- Floor of a lift-out battery rack in a drone. Datum: the centre of the body's opening, 232 mm along x by 282 along y, through which it drops onto a flat plate.
- On that plate stand six domed screw heads, 7.6 mm wide and 2.2 high, at x -80, 0 and 80, y ±45. Two M3 heads stand at (49, -76) and (49, -62).
- Two packs stand on it, centred at x ±66: 76 mm wide, 90 at the guards, 214 long, 4.25 kg each.
- Two upright ends are screwed on from below with countersunk M3 at x ±19, y ±125. The rack is lifted by them.
- It must fit either way round and find the opening easily.
- Rain may reach it. 60 a year.

The rack must sit flat although screw heads stand 2.2 mm up. A 2.5 mm sheet clears them: six 8.2 mm holes drop over the domes and centre the rack, and the two M3 heads lie in a window. The pattern is the same after half a turn.

The floor measures 224 x 274 mm, 4 mm less than the opening on every side, with its corners cut back at the ends.

Nine windows save weight. Across the middle they leave strips 36 mm wide in total. Lifting 8.5 kg by ends 250 mm apart bends them with 83 N × 0.25 m / 8 = 2.6 N m, about 70 MPa, which 7075 carries easily. The packs rest on the rims and cross strips.

Routing from sheet needs no tooling at 60 a year. Inner corners of 6 mm suit the cutter. The M3 heads are countersunk flush from below.

The model, in CadQuery:

```python
"""Rack floor. The same both ways round, and small enough to find the opening."""

import cadquery as cq

CLEAR = {2.5: 2.9, 3: 3.4, 4: 4.5, 5: 5.5}
BAY_Y = 141
PACK = (76, 214, 145)
PACK_X = 66
PACK_GUARD = 90
RACK_T, RACK_PLAY, RACK_LEAD_IN = 2.5, 0.7, 3.3
PAD_GAP = 4
PACK_PLAY = 1
RACK_FOOT_SCREWS = (19, 14)
DAMPERS = [(x, y) for x in (-80, 0, 80) for y in (-45, 45)]


def quartered(points):
    return [(a * x, b * y) for x, y in points for a in (1, -1) for b in (1, -1)]


def sunk_holes(body, d, points):
    """The room of ISO 10642 screws, with their heads in the underside."""
    return (
        body.faces("<Z")
        .workplane(origin=(0, 0, 0))
        .pushPoints(points)
        .cskHole(CLEAR[d], 2 * 1.12 * d, 90)
    )


PACK_Y = PACK[1] / 2
RACK_Y = PACK_Y + PAD_GAP
RACK_FOOT_BOLTS = quartered([(RACK_FOOT_SCREWS[0], RACK_Y + RACK_FOOT_SCREWS[1])])

x, y = PACK_X + PACK_GUARD / 2 + PACK_PLAY, BAY_Y - RACK_PLAY - RACK_LEAD_IN
half = [(30, -y), (45, -RACK_Y - 8), (x, -RACK_Y - 8), (x, RACK_Y + 8), (45, RACK_Y + 8), (30, y)]
floor = (
    cq.Workplane("XY")
    .polyline(half + [(-a, -b) for a, b in half])
    .close()
    .extrude(RACK_T)
    .edges("|Z")
    .fillet(6)
)
for at, length in ((0, 72), (78, 48), (-78, 48)):  # the plate's two M3 heads lie in a window, either way round
    windows = (
        cq.Workplane("XY")
        .pushPoints([(PACK_X + 1, at), (-PACK_X - 1, at)])
        .rect(70, length)
        .pushPoints([(0, at)])
        .rect(48, length)
        .extrude(RACK_T)
        .edges("|Z")
        .fillet(6)
    )
    floor = floor.cut(windows)

# these sit over domed screw heads, which centre the rack
floor = floor.faces(">Z").workplane(origin=(0, 0, 0)).pushPoints(DAMPERS).hole(2 * 4.1)
floor = sunk_holes(floor, 3, RACK_FOOT_BOLTS)

result = floor
```
